- Fills one end of a drone's metal battery case. It stops the cells, holds the monitor board and keeps live parts off the metal.
- Datum: the centre of the pack's underside; x towards this end, z up.
- Room: x = 118 to 151.8 mm, y = ±47 mm, z = 1 to 75 mm.
- The case's lid is metal. A 0.5 mm polycarbonate liner under it roofs this part at z = 75 mm.
- Cells: 83 mm wide, stacked up from z = 8.3 mm against x = 118 mm. Their tabs cross to the board within y = ±29 mm.
- Board: 4 x 88 x 69 mm, inner face at x = 124 mm, underside at z = 3 mm. Its lugs, at x = 145, y = ±30 mm, rest at z = 12 mm and take tapping screws.
- Case screws: M3 at x = 138, z = 68.5 mm, both sides.
- Lead gland on the -y side: 22 x 10 mm at x = 138, z = 29 mm, with 2.9 x 9.5 mm tapping screws 32 mm apart, driven through its 2 mm flange and the 1 mm case.
- A 3 mm lead passes back beside the cells at y = -43.5, z = 65.5 mm.
- Cells push 44 N along x. -40 °C.
- 200 a year.

The part must insulate, and it has bosses and openings on several faces. At 200 a year that suits printed PA12 better than a mould with slides.

It is an open-topped tub, 33.8 x 93.8 x 74 mm, with 1.6 mm walls. The two lower edges along x are chamfered 1 mm to clear the case's bends.

The wall facing the cells has a window 66 mm wide for the tabs. That leaves 8.5 mm of wall behind each edge of the 83 mm cells, which stops them. A notch at the top passes the 3 mm lead.

Pairs of ribs 4.4 mm apart guide the 4 mm board as it drops in, and two 7 mm posts take its lugs. The case screws go into threaded inserts in 9 mm bosses, because the lid is opened for service. The gland's opening is cut in the -y wall between two bosses with 2.3 mm pilots. No screw driven from outside reaches the live space. The gland's screws go 6.4 mm into 8 mm bosses, so pilots that ran right through would leave their tips open to it, only 1.6 mm short. These pilots therefore stop at 7 mm, which clears the tips by 0.6 mm and leaves 1 mm of nylon across the end of each.

The model, in build123d:

```python
"""Monitor holder. Carries the monitor in rails and on two posts, and walls in all that is live."""

from build123d import *

PILOT, POST_D = 2.3, 7  # hole and printed post for a tapping screw
INSERT = (4, 4)
PACK = (306, 96, 76.5)
PACK_T = 1
PACK_PLAY = 0.1
PACK_PORT = (22, 10)
PACK_PORT_X = 138
PACK_PORT_Z = 29
PORT_SCREWS = 32
PACK_SCREW_Z = 68.5
CASE_HALF = PACK[0] / 2 - PACK_T - 0.2
ROOM_HALF = PACK[1] / 2 - PACK_T
CELL = (231, 83, 4.9)
FILM_T = 0.3
FILMS = (3, 9)
STACK_HALF, LINER_T = 118, 0.5  # the stack lies between the two holders, squeezed in closed-cell foam
STACK_Z = (PACK[2] - LINER_T - 12 * CELL[2] - len(FILMS) * FILM_T) / 2
HOLDER_WALL, HOLDER_HALF, HOLDER_TOP, HOLDER_WINDOW, HOLDER_BOSS, HOLDER_RIB = 1.6, ROOM_HALF - PACK_PLAY, PACK[2] - PACK_T - LINER_T, 66, 8, (5, 60)
MONITOR = (4, 88, 69)
MONITOR_X = 124
MONITOR_SCREW = (145, 30, 12)
BALANCE_Z = 65.5
UP = (Align.CENTER, Align.CENTER, Align.MIN)
DOWN = (Align.CENTER, Align.CENTER, Align.MAX)


def hole(d, depth):
    Cylinder(d / 2, depth, align=DOWN, mode=Mode.SUBTRACT)


def holder_tub(side):
    """A nylon tub that fills one end of the case. It stops the cells, and takes the screws of the lid and, on the given side, those of a port."""
    wall, length, height = HOLDER_WALL, CASE_HALF - STACK_HALF, HOLDER_TOP - PACK_T
    walls = {s: Pos(PACK_PORT_X, s * HOLDER_HALF, 0) * Rot(-90 * s, 0, 0) for s in (1, -1)}
    with BuildPart() as tub:
        with Locations((STACK_HALF + length / 2, 0, PACK_T)):
            Box(length, 2 * HOLDER_HALF, height, align=UP)
        chamfer(tub.edges().filter_by(Axis.X).group_by(Axis.Z)[0], PACK_T)
        with Locations((STACK_HALF + length / 2, 0, PACK_T + wall)):
            Box(length - 2 * wall, 2 * (HOLDER_HALF - wall), height, align=UP, mode=Mode.SUBTRACT)
        with Locations((STACK_HALF, side * (HOLDER_HALF - wall - 2), BALANCE_Z - 2)):  # notch for the balance lead
            Box(3 * wall, 4, height, align=UP, mode=Mode.SUBTRACT)
        with Locations([Pos(0, 0, PACK_SCREW_Z) * at for at in walls.values()]):
            Cylinder(INSERT[0] / 2 + 2.5, HOLDER_BOSS, align=DOWN)
            hole(INSERT[0], INSERT[1] + 1)
        with Locations(Pos(0, 0, PACK_PORT_Z) * walls[side]), GridLocations(0, PORT_SCREWS, 1, 2):
            Cylinder(POST_D / 2, HOLDER_BOSS, align=DOWN)
            hole(PILOT, HOLDER_BOSS - 1)  # blind, to wall the screw's tip off from what is live
        with BuildSketch(Pos(0, 0, PACK_PORT_Z) * walls[side]):
            SlotOverall(*PACK_PORT, rotation=90)
        extrude(amount=-wall, mode=Mode.SUBTRACT)
    return tub.part


wall, (rib, rib_top), (x, y, z) = HOLDER_WALL, HOLDER_RIB, MONITOR_SCREW
with BuildPart() as holder:
    add(holder_tub(-1))
    with Locations((STACK_HALF, 0, STACK_Z)):  # window for the cells' tabs
        Box(3 * wall, HOLDER_WINDOW, HOLDER_TOP, align=UP, mode=Mode.SUBTRACT)
    with Locations((MONITOR_X + MONITOR[0] / 2, 0, PACK_T + wall)), GridLocations(MONITOR[0] + wall + 0.4, 2 * HOLDER_HALF - rib, 2, 2):
        Box(wall, rib, rib_top - PACK_T - wall, align=UP)
    with Locations((x, y, z), (x, -y, z)):
        Cylinder(POST_D / 2, z - PACK_T, align=DOWN)
        hole(PILOT, 8.5)

result = holder.part
```
